Eight of these carry the plungers of a syringe pump. Each reaches from a driven bar inside the case, through a slot, to one plunger outside. Distances run forward from the bar's back.

- Bar: 10 mm thick, with a 7.2 mm hole and a recess 9.5 mm wide and 2 mm deep at the back. A carriage later covers the back.
- Case wall: from 11 to 14 mm, with a vertical slot 8 mm wide.
- Plunger eye: 5.5 mm thick, 5 mm hole, back face at 21.25 mm. A thumb screw with a 6 mm long M3 stud and a 6 mm collar must clamp it.
- Worst load: 150 N along the slot, at 24 mm, when a line is blocked.
- The thumb screw's torque must not turn the part.
- Splashes of dilute acid and bleach.
- 1,200 a year.

This is a short cantilever, so its thickness goes where the moment is. It is 7 mm thick from the bar into the slot, which leaves 0.5 mm a side, and tapers to 6 mm at 14.5 mm. There the stress is greatest: 150 × 9.5 mm over 21.2 mm³ is 67 MPa, low for 316 stainless steel, which yields at about 205 MPa.

The pin is made of 316 because of the splashes. 303 would miss that need: the sulphur that makes it easy to cut also lets acid and bleach pit it. 316 is slower to turn and tap. Bleach left to dry can pit even 316, so splashes must be wiped off.

The front end is 4.95 mm for the eye, behind a shoulder at 21.25 mm. It stops 0.2 mm short of the eye's front face, so the thumb screw's collar clamps the eye and not the pin. The M3 thread is 7 mm deep for the 6 mm stud.

At the back, a 7.23 mm seat is pressed into the bar. Knurling on it resists the thumb screw. A 9 mm head fills the recess flush, and the carriage traps it.

All diameters share one axis, so it is turned from bar; seat and end are cut in one chucking.

The model, in CadQuery:

```python
"""Plunger pin, of stainless steel 316 against splashes of acid and bleach."""

import cadquery as cq

PITCH = {3: 0.5, 4: 0.7, 5: 0.8, 6.35: 25.4 / 28, 8: 1.25, 12: 0.75}
TAP_DRILL = {3: 2.5, 4: 3.3, 5: 4.2, 6.35: 5.5, 12: 11.2}
SYRINGE_X = 10
EYE_T = 5.5
EYE_HOLE = 5
BAR_X = -14
BAR_T = 10
PIN_HEAD_D, PIN_HEAD_L, PIN_SEAT_D, PIN_ROOT_D, PIN_D, PIN_END_D, PIN_THREAD = 9, 2, 7.2, 7, 6, EYE_HOLE - 0.05, 7
PIN_SHOULDER = SYRINGE_X - EYE_T / 2 - BAR_X
PIN_L = PIN_SHOULDER + EYE_T - 0.2


def drilled(body, d, depth):
    return body.faces(">Z").workplane(origin=(0, 0, 0)).hole(d, depth)


def drill_depth(size, thread):
    return round(thread + 3 * PITCH[size], 1)


def tapped(body, size, thread):
    body = drilled(body, size, thread)
    return drilled(body, TAP_DRILL[size], drill_depth(size, thread))


def half_section(corners):
    """The sketch of a turned piece, from its (radius, z) corners."""
    return cq.Workplane("XZ").polyline(corners).close()


def pin_profile():
    """Thick as far as the face; the 150 N of a blocked line bend it by 67 MPa."""
    seat, face = (PIN_SEAT_D + 0.03) / 2, -BAR_X
    return [(PIN_HEAD_D / 2, 0), (PIN_HEAD_D / 2, PIN_HEAD_L), (seat, PIN_HEAD_L), (seat, BAR_T - 0.5), (PIN_ROOT_D / 2, BAR_T), (PIN_ROOT_D / 2, face - 1), (PIN_D / 2, face + 0.5),
            (PIN_D / 2, PIN_SHOULDER), (PIN_END_D / 2, PIN_SHOULDER), (PIN_END_D / 2, PIN_L - 0.3), (PIN_END_D / 2 - 0.3, PIN_L)]


pin = half_section([(0, 0), *pin_profile(), (0, PIN_L)]).revolve(360, (0, 0), (0, 1))
pin = tapped(pin, 3, PIN_THREAD)

result = pin
```
